- Moves a roller jaw through 200 mm and holds it against the work.
- Datum: the outer face of a bush flange on the jaw's end plate. Plate and flange are 17.5 thick together; the bush's bore is 20 and its flange 30.
- Behind the plate, a collar 12 long, threaded M20 × 1.5, is fixed by a 5 mm cross pin. It needs 0.3 of end play.
- The bronze nut, M20 × 1.5 and 30 long, has its centre 53.8 behind the datum with the jaw in, and 253.8 with it out.
- The shortest slot behind ends 278.5 from the datum.
- 10 kN pull, 30 N m from a hand spanner at the outer end.
- Grease inside, coolant outside; 75 a year.

Tension and torque act together, and a cross hole weakens the thread, so this is heat-treated 42CrMo4, turned and threaded on a centre.

- The thread starts 17.8 behind the flange, which leaves room for the end play, and runs 258 mm. It ends at 275.8. That passes the nut's far face by 7 mm with the jaw out and stays 2.7 short of the slot's end.
- The thread's start doesn't stop the collar, which could run on over the relief to the plate. So the collar is screwed on to 0.3 of end play, and the pin hole is then drilled through collar and screw together: half a turn to line up ready-made holes would shift the collar by 0.75.
- The weakest section is at the 5 mm pin hole: about 168 mm² of core, or 60 MPa under 10 kN.
- A relief of 17.6 diameter, 3 long, lets the threading tool run out. Its stress is 41 MPa.
- The journal is 19.96 for a running fit in the bush. A flange of 29 × 5 presses on the bush's flange.
- A hexagon, 19 across flats and 12 long, takes the spanner.

The part in OpenSCAD (millimetres):

```openscad
// Jaw screw.

$fn = 96;

BUSH_WALL = 1.5;
FEED_D = 20;
FEED_PITCH = 1.5;
FEED_L = 258;
RELIEF_DEEP = 1.2;  // of the fine threads
RELIEF_L = 3;
FLANGE_D = 29;
FLANGE_T = 5;
FEED_AF = 19;
FEED_HEX = 12;
COLLAR_T = 12;
COLLAR_PIN_D = 5;
END_PLAY = 0.3;  // the collar is screwed on to this play, then pinned
PLATE_T = 16;
JOURNAL_L = BUSH_WALL + PLATE_T + END_PLAY;
COLLAR_AT = -JOURNAL_L - COLLAR_T / 2;
SLIP = 0.04;
eps = 0.1;

// Feed thread, relief, journal and flange, from the bottom up
module shank() {
    feed_r = FEED_D / 2;
    relief_r = feed_r - RELIEF_DEEP;
    journal_r = (FEED_D - SLIP) / 2;
    end = -JOURNAL_L - FEED_L;

    rotate_extrude()
        polygon([
            [0, end],
            [feed_r - FEED_PITCH, end],
            [feed_r, end + FEED_PITCH],
            [feed_r, -JOURNAL_L],
            [relief_r, -JOURNAL_L],
            [relief_r, -JOURNAL_L + RELIEF_L],
            [journal_r, -JOURNAL_L + RELIEF_L],
            [journal_r, 0],
            [FLANGE_D / 2, 0],
            [FLANGE_D / 2, FLANGE_T],
            [0, FLANGE_T]
        ]);
}

module hex_head() {
    translate([0, 0, FLANGE_T - eps])
        cylinder(r = FEED_AF / 2 / cos(30), h = FEED_HEX + eps, $fn = 6);
}

difference() {
    union() {
        shank();
        hex_head();
    }
    // collar pin
    translate([0, 0, COLLAR_AT])
        rotate([-90, 0, 0])
            cylinder(d = COLLAR_PIN_D, h = FEED_D + 2, center = true);
}
```
